Design the left eye of a cartoon squirrel, a white eyeball on which the iris is printed later. It fills an oval window, 12 x 18.6 mm, in the face's 1 mm ABS shell. The window's centre lies 21.5 mm from the middle of the head, and its top leans outward by 9 degrees. The face is curved both ways there, and its inside is open during assembly. The eye should bulge a little from the face. Children will pick at its edge, and 90 N outward must not bring it out. Yearly need: 100,000.

The safe way to hold an eye is from behind. It goes into its window from inside the face, and a flange drawn 1.3 mm wider than the window stops it. The flange's edge leans, so toward the nose it laps the inside of the face by only about 0.7 mm. With the play taken up 0.6 mm is left, and even a lap that narrow all round would carry 90 N at about 3 MPa. Even without cement, 90 N on a flange 1.27 mm thick and about 48 mm round gives only 1.5 MPa in shear. Cement on the flange keeps it from falling inward.

The ball has 0.1 mm of play a side in the window, a gap too narrow for a fingernail. Its front is part of a sphere of 19 mm radius that stands 1 mm proud in the middle, a smooth surface for printing. The sphere doesn't follow the face, though. At the top and bottom the eye's edge lies about 0.5 mm below the face, but toward the nose it stands about 0.4 mm proud, and a nail can catch it there. The flange holds against that, but the proud edge is drawn sharp and needs a radius of 0.3 mm before the mould is made. The flange follows the inside of the face, so it lies flat on a curved wall.

I mould it in white ABS, which bonds well to the ABS face. The back is hollowed out, so the middle is about 2 mm thick and sinks less.

The part in CadQuery (millimetres):

```python
"""Eye left."""

from math import cos, pi, sin
import cadquery as cq

WALL = 1.0
DRAFT = 0.6
SUNK = 0.6  # a shell's widest line lies this far past its parting, which gives the rim its draft
PLAY = 0.1
HEAD = ((72, 20, 22), (90, 33, 34), (107, 34, 37), (126, 31, 36), (138, 15, 20))  # height, half width, depth
HEAD_FULL = 0.02
EYE_AT, EYE_SIZE, EYE_LEAN, EYE_BULGE, EYE_ROUND = (21.5, 107.5), (6, 9.3), 9, 1.0, 19
EYE_FLANGE = 1.3

# the rows with a tip beyond the first and the last
FACE_ROWS = ((HEAD[0][0] - 0.24 * HEAD[0][1], 0, 0), *HEAD, (HEAD[-1][0] + 0.24 * HEAD[-1][1], 0, 0))


def faired(rows, s):
    """The row at s, 0 to 1, on the cubic spline that the rows guide."""
    spans = len(rows) - 3
    k = min(max(int(s * spans), 0), spans - 1)
    t = s * spans - k
    weights = ((1 - t) ** 3, 3 * t**3 - 6 * t**2 + 4, -3 * t**3 + 3 * t**2 + 3 * t + 1, t**3)
    return [sum(w * v for w, v in zip(weights, column)) / 6 for column in zip(*rows[k:k + 4])]


def spot(s, t, inset=0.0, step=1e-3):
    """The point at s along the face and at the angle t over it, inset from the surface."""
    def at(s, t):
        y, wide, deep = faired(FACE_ROWS, s)
        swell = 1 + HEAD_FULL * sin(2 * t) ** 2
        return cq.Vector(wide * cos(t) * swell, y, deep * sin(t) * swell - SUNK)

    normal = (at(s + step, t) - at(s - step, t)).cross(at(s, t + step) - at(s, t - step)).normalized()
    return at(s, t) - normal * (inset if normal.z > 0 else -inset)


def vault(inset=0.0):
    """The front of the face, around the left eye."""
    stations = [0.2 + 0.6 * k / 40 for k in range(41)]
    angles = [pi / 12 + pi / 2 * k / 30 for k in range(31)]
    return cq.Face.makeSplineApprox([[spot(s, t, inset) for t in angles] for s in stations], tol=1e-3, minDeg=3)


def skin(inset=0.0):
    """All that lies behind the front of the face."""
    return cq.Solid.extrudeLinear(vault(inset), cq.Vector(0, 0, -40))


def eye_outline(z, grow=0.0):
    return cq.Workplane("XY", origin=(*EYE_AT, z)).ellipse(EYE_SIZE[0] + grow, EYE_SIZE[1] + grow, -EYE_LEAN)


def eye_core():
    """The hollow behind an eye."""
    return eye_outline(5, 0.4 - EYE_FLANGE).extrude(30, taper=DRAFT).intersect(cq.Workplane(obj=skin(WALL + PLAY)))


def make_eye():
    """The left eye. It goes into its window from inside, up to its flange."""
    front = vault()
    sight = cq.Edge.makeLine(cq.Vector(*EYE_AT, 0), cq.Vector(*EYE_AT, 50))
    inside = sight.intersect(cq.Solid.extrudeLinear(front, cq.Vector(0, 0, -40)))
    point = max((v.Center() for v in inside.Vertices()), key=lambda p: p.z)
    normal = front.normalAt(point)
    if normal.z < 0:
        normal = normal * -1

    centre = point + normal * (EYE_BULGE - EYE_ROUND)
    ball = (
        cq.Workplane(cq.Plane(origin=centre, xDir=(0, 0, 1), normal=(0, -1, 0)))
        .sphere(EYE_ROUND)
        .intersect(eye_outline(12, -PLAY).extrude(28))
    )

    lean = (normal + cq.Vector(0, 0, 1)).normalized()
    level = cq.Face.makePlane(60, 60, point - normal * (WALL + 2 * EYE_FLANGE), normal)
    flange = level.intersect(eye_outline(0, EYE_FLANGE).extrude(50).val()).Faces()[0]
    # its edge leans, so that it isn't sharp
    leaning = cq.Solid.extrudeLinear(flange.translate(lean * -7), lean * 14)
    return (
        cq.Workplane(obj=leaning)
        .intersect(cq.Workplane(obj=skin(WALL + 0.03)))
        .union(ball)
        .cut(cq.Workplane(obj=skin(WALL + EYE_FLANGE)))
        .cut(eye_core())
    )


result = make_eye()
```
